The hollow base of a table-mounted robot is open underneath, through a round hole of 160 mm, and needs a removable closure against dust and splashes. Around the hole is a recess of 182 mm diameter, its floor 4.7 mm above the table, with eight M3 threads equally spaced on a 169 mm circle; a foam ring 0.7 mm thick when squeezed lies on that floor. Nothing may touch the table, because the robot must stand on its own four pads. The closure carries no load beyond the foam's pressure, and 400 are made a year.

Height decides this part. Of the 4.7 mm, the foam takes 0.7 mm and the head of an M3 button screw 1.65 mm. A 2 mm sheet leaves 0.35 mm above the table, less the coat; a 2.5 mm sheet would put the heads on it.

The plate is a flat 180 mm disc, 1 mm clear of the recess all round, and it covers a 10 mm wide band of foam outside the hole. Eight 3.4 mm holes match the threads. They lie about 65 mm apart, close enough for a 2 mm plate to press soft foam between them.

I choose 5052-H32 aluminium because it is light and resists damp under a powder coat. Laser cutting makes outline and holes in one operation and needs no tool at this volume.

CAD program (CadQuery, mm):

```python
"""Bottom plate."""

import cadquery as cq

CLEARANCE = {2.5: 2.9, 3: 3.4, 4: 4.5, 5: 5.5, 8: 9, 10: 11}
BOTTOM_D = 180
BOTTOM_CIRCLE = 169
PLATE = 2
BOTTOM_SCREWS = 8


def make_bottom_plate():
    return (
        cq.Workplane("XY")
        .circle(BOTTOM_D / 2)
        .polarArray(BOTTOM_CIRCLE / 2, 180 / BOTTOM_SCREWS, 360, BOTTOM_SCREWS)
        .circle(CLEARANCE[3] / 2)
        .extrude(PLATE)
    )


result = make_bottom_plate()
```
